An acrylic aerial capsule stands on a survey vehicle's mast. A sealed tube holds it in front; this part ties down its rear, 112 mm further aft.

Heights are from the capsule's underside, on the part's own axis.

- Above: the capsule has an M6 thread, 18 mm deep.
- Below: the mast has a blind hole of 6.4 mm that ends at -31 mm.
- An M3 x 10 screw comes through the mast from port at -22 mm and must hold the part there. Its head seats 5.2 mm from the axis.
- Load: someone pulls up on the capsule's end with 100 N, 130 mm behind the tube. That puts 100 × 130/112 = 116 N of tension on this part.
- Seawater, no coating that can chip.
- The capsule may be changed at sea, so the joint must release with one small key.
- Quantity: 12 a year.

A 116 N pull is small, so the holes decide the size: a 6 mm bar fills the M6 thread and drops into the 6.4 mm hole with 0.2 mm to spare all round. It is 316, turned from bar and passivated, which needs no coating in seawater.

The part is 46 mm long. The upper 16 mm is threaded and stops 2 mm short of the end of the acrylic's thread. The long engagement spreads the load over a weak material. The lower 30 mm ends 1 mm above the floor of the mast's hole, so the capsule seats before the post does.

An M3 thread crosses the bar 22 mm down. It leaves about 11 mm² of steel, so the tension there is 116/11 = 11 MPa. Both ends have a 0.6 mm chamfer to find their holes.

The model, in build123d:

```python
"""Capsule post."""

from collections import namedtuple
from math import radians, tan
from build123d import *

Bore = namedtuple("Bore", "at d depth thread sink counter reamed pitch blind", defaults=(0, 0, None, False, 0, False))
COARSE = {3: 0.5, 4: 0.7, 5: 0.8, 6: 1, 8: 1.25}
TO_PORT = Rot(-90, 0, 0)
DOWN = (Align.CENTER, Align.CENTER, Align.MAX)


def tapped(at, size, length, pitch=0):
    pitch = pitch or COARSE[size]
    return Bore(at, size, length + 2.5 * pitch, length, pitch=pitch)


POST_D = 6
POST_THREAD = 16
POST_DROP = 30
POST_SCREW_DROP = 22
POST_SEAT = 5.2
POST_SCREW = Pos(0, POST_SEAT, -POST_SCREW_DROP) * TO_PORT
POST_HOLES = [tapped(POST_SCREW * Pos(0, 0, POST_D / 2 - POST_SEAT), 3, POST_D + 1.5)]


def outline(points, plane=Plane.XY):
    """A closed sketch through the points; a third number is the radius of the arc that ends at that point (positive: clockwise)."""
    with BuildSketch(plane, mode=Mode.PRIVATE) as sketch:
        with BuildLine():
            for a, b in zip(points, [*points[1:], points[0][:2]]):
                if len(b) > 2:
                    RadiusArc(a[:2], b[:2], b[2])
                elif a[:2] != b:
                    Line(a[:2], b)
        make_face()
    return sketch.sketch


def turn(profile, axis=Axis.Z, mode=Mode.ADD):
    revolve(outline(profile, Plane.XY if axis == Axis.X else Plane.ZX), axis, mode=mode)


def drill_size(hole):
    return round((hole.d - hole.pitch) * 20) / 20


def drill(holes):
    """Cuts the holes, each with its drill point, thread, countersink or counterbore."""
    tools = []
    for hole in holes:
        r = drill_size(hole) / 2
        with BuildPart(mode=Mode.PRIVATE) as tool:
            turn([(0, 0), (0, r), (-hole.depth, r), (-hole.depth - (0 if hole.blind else r / tan(radians(59))), 0)])
            if hole.thread:
                Cylinder(hole.d / 2, hole.thread, align=DOWN)
            if hole.sink:
                Cone(r, hole.sink / 2, hole.sink / 2 - r, align=DOWN)
            if hole.counter:
                Cylinder(hole.counter[0] / 2, hole.counter[1], align=DOWN)
        tools.append(hole.at * tool.part)
    add(tools, mode=Mode.SUBTRACT)


with BuildPart() as post:
    with Locations((0, 0, POST_THREAD)):
        Cylinder(POST_D / 2, POST_THREAD + POST_DROP, align=DOWN)
    chamfer(post.edges().filter_by(GeomType.CIRCLE), POST_D / 10)
    drill(POST_HOLES)

result = post.part
```
